- Carries the torque of a servo motor to the large gear that swivels a robot.
- Datum: the motor's mounting face; distances run out along its shaft.
- Motor shaft: 35 mm diameter, ends at 70 mm, M10 thread in its end. Key 10 mm wide, standing 3 mm proud, from 7 to 63 mm. Round the shaft, the motor's 114.3 mm pilot reaches out to 3 mm.
- Large gear: module 2.5, 106 teeth, 20° pressure angle, 25 mm wide, from 113 to 138 mm. Its axis is parallel, 170 mm away.
- Housing: a round well of 90 mm diameter, floor at 141 mm. The pinion goes in with the motor.
- Peak torque 32 N m, reversing, up to 3,700 rpm.
- Backlash in the mesh at most 0.15 mm.
- Greased, closed room.
- Yearly need: 400.

The centre distance fixes 2 x 170 / 2.5 − 106 = 30 teeth, with a 75 mm pitch circle and an 80 mm tip that passes the 90 mm well. The teeth are 27 mm long, 1 mm over the wheel at each side.

The wheel starts 43 mm beyond the shaft's end, so the pinion is a 134 mm long sleeve with its teeth at the tip. Its 55 mm hub stays below the 68.75 mm root circle, which lets the hob run out. The tooth load is 32 / 0.0375 = 850 N.

The 35 mm bore is blind and its floor stops on the shaft. The keyway is slotted, so a groove of 43.5 mm at the bottom gives the tool its run-out and leaves 5.75 mm of wall. An M10 screw draws the pinion on; its head sinks into an 18 mm counterbore, 14 mm deep.

16MnCr5 is hobbed soft, case-hardened and ground. Teeth thinned by 0.0625 mm give half of a 0.125 mm backlash.

The part in CadQuery (millimetres):

```python
"""Swivel pinion. z = 0 is the open end of its bore, 5 mm out from the motor's mounting face; z runs out along the shaft."""

import math
import cadquery as cq

SHAFT = 35
KEY = (10, 8, 5)  # DIN 6885: width, height, depth in the shaft
SWIVEL_MODULE, SWIVEL_TEETH = 2.5, 30
GROUND_BACKLASH = 0.025  # by which the teeth are thinned, in modules: their flanks are ground after hardening

tip = SWIVEL_MODULE * (SWIVEL_TEETH + 2)
hub, shoulder, length = 55, 107, 134
edge = 0.5
relief = (43.5, 60, 65)  # the groove in a blind bore in which a slotting tool runs out


def half_tooth(module, teeth, r, backlash):
    """Half the angle, in degrees, that a 20 degree involute tooth takes at radius r."""
    def involute(a):
        return math.tan(a) - a
    pitch, pressure = module * teeth / 2, math.radians(20)
    return math.degrees((math.pi * module / 2 - backlash) / (2 * pitch) + involute(pressure) - involute(math.acos(min(pitch * math.cos(pressure) / r, 1))))


def polar(r, angle):
    return r * math.cos(math.radians(angle)), r * math.sin(math.radians(angle))


# (diameter, z) along the outside, then back along the bore
contour = [
    (hub - 2 * edge, 0), (hub, edge), (hub, shoulder),
    (tip - 2 * edge, shoulder), (tip, shoulder + edge), (tip, length - edge), (tip - 2 * edge, length),
    (18 + 2 * edge, length), (18, length - edge), (18, 120),
    (11, 120), (11, relief[2]),
    (relief[0], relief[2]), (relief[0], relief[1]),
    (SHAFT, relief[1]), (SHAFT, edge), (SHAFT + 2 * edge, 0),
]
body = (
    cq.Workplane("XZ")
    .polyline([(d / 2, z) for d, z in contour])
    .close()
    .revolve(360, (0, 0, 0), (0, 1, 0))
)

# keyway, toward +x
width, height, sunk = KEY
keyway_reach = SHAFT / 2 - sunk + height + 0.3
keyway = cq.Workplane("XY").box(keyway_reach, width, relief[1], centered=(False, True, False))
body = body.cut(keyway)

# the tooth gaps; a tooth stands on +x
pitch = SWIVEL_MODULE * SWIVEL_TEETH / 2
radii = (pitch - 1.25 * SWIVEL_MODULE, pitch, pitch + 1.05 * SWIVEL_MODULE)
angles = [half_tooth(SWIVEL_MODULE, SWIVEL_TEETH, r, GROUND_BACKLASH * SWIVEL_MODULE) for r in radii]
lower = [polar(r, a) for r, a in zip(radii, angles)]
upper = [polar(r, 360 / SWIVEL_TEETH - a) for r, a in zip(radii, angles)]
gap = (
    cq.Workplane("XY", origin=(0, 0, shoulder))
    .moveTo(*lower[0])
    .threePointArc(lower[1], lower[2])
    .threePointArc(polar(radii[2], 180 / SWIVEL_TEETH), upper[2])
    .threePointArc(upper[1], upper[0])
    .close()
    .extrude(length - shoulder)
)
gaps = (
    cq.Workplane("XY")
    .polarArray(0, 0, 360, SWIVEL_TEETH)
    .eachpoint(lambda loc: gap.val().moved(loc))
)

result = body.cut(gaps)
```
